Fixed half of the soft mount that carries a camera gimbal under a quadcopter.

- Datum: midway between the standoffs at (-15, -14) and (15, 14); x right, y forward.
- Above: three M2 threaded standoffs at (-15, -14), (15, -14) and (15, 14).
- Below: a matching plate hangs on four rubber balls at (±26, -22), (7, 10) and (7, 26). Each ball buttons through with a neck 7 mm across and 1.5 mm long, and its head, 10.4 mm across, lies on top.
- A safety pillar hangs from an M2 screw at (0, -7).
- Load: under 0.2 kg, or 4 N in the hardest climb.
- The camera's left end swings up here: keep clear ahead of y = 6 and left of x = 0.
- Outdoors, dry. 10,000 a year.

The balls settle the thickness: their necks are 1.5 mm long, so the sheet is 1.5 mm and sits in them without slack. With about 1 N on each ball, strength is no question. I choose 5052 aluminium, which is light and can be anodised against weather.

The outline follows what it has to reach. Two ears run out to the rear balls. In front, both balls stand in line on a tongue 13 mm wide, whose left edge is at x = 0.5, so the camera passes beside it. Round each 7 mm hole at least 3 mm of metal is left, and the ball's head rests fully on it.

Holes and outline are punched in one stroke of a compound die, so the ball holes match those of the plate below. The edges are then tumbled, since a sharp burr would cut the rubber necks. The standoffs and the pillar's screw get 2.3 mm holes.

CAD program (CadQuery, mm):

```python
"""Top plate."""

import math
import cadquery as cq

M2_CLEAR = 2.3
MOUNT_HOLES = [(x, y) for x in (-15, 15) for y in (-14, 14)]
PLATE_T = 1.5
DAMPER_NECK = 7
TONGUE_X = 7  # the front dampers stand in line, so that the camera's left end can swing up past them
DAMPERS, PLATE_HOLES = [(-26, -22), (26, -22), (TONGUE_X, 10), (TONGUE_X, 26)], [at for at in MOUNT_HOLES if at[0] > 0 or at[1] < 0]
PLATE_EAR = [(13, -19, 4), (19.5, -28.5, 5), (32.5, -28.5, 6.4), (32.5, -15.5, 6), (20, -10, 4)]
PLATE_TONGUE = [(TONGUE_X + 6.5, 32.5, 6.4), (TONGUE_X - 6.5, 32.5, 6.4), (TONGUE_X - 6.5, 4, 8)]
KEEPER_AT = (0, -7)


def outline(corners):
    """A closed wire through corners (x, y, radius)."""
    arcs = []
    for before, corner, after in zip([corners[-1], *corners], corners, [*corners[1:], corners[0]]):
        p = cq.Vector(*corner[:2])
        a, b = ((cq.Vector(*q[:2]) - p).normalized() for q in (before, after))
        r, half = corner[2], a.getAngle(b) / 2
        arcs.append((p + a * (r / math.tan(half)), p + (a + b).normalized() * (r / math.sin(half) - r), p + b * (r / math.tan(half))))
    wire = cq.Workplane("XY").moveTo(arcs[0][0].x, arcs[0][0].y).threePointArc(*arcs[0][1:])
    for start, middle, end in arcs[1:]:
        wire = wire.lineTo(start.x, start.y).threePointArc(middle, end)
    return wire.close()


def flipped(corners, sx=1, sy=1):
    return [(sx * c[0], sy * c[1], *c[2:]) for c in corners][::sx * sy]


corners = PLATE_EAR + [(20, 18, 4), (PLATE_TONGUE[0][0], 22, 4)] + PLATE_TONGUE + flipped(PLATE_EAR, -1, 1)

result = (
    outline(corners)
    .extrude(PLATE_T)
    .pushPoints(DAMPERS)
    .circle(DAMPER_NECK / 2)
    .cutThruAll()
    .pushPoints([*PLATE_HOLES, KEEPER_AT])
    .circle(M2_CLEAR / 2)
    .cutThruAll()
)
```
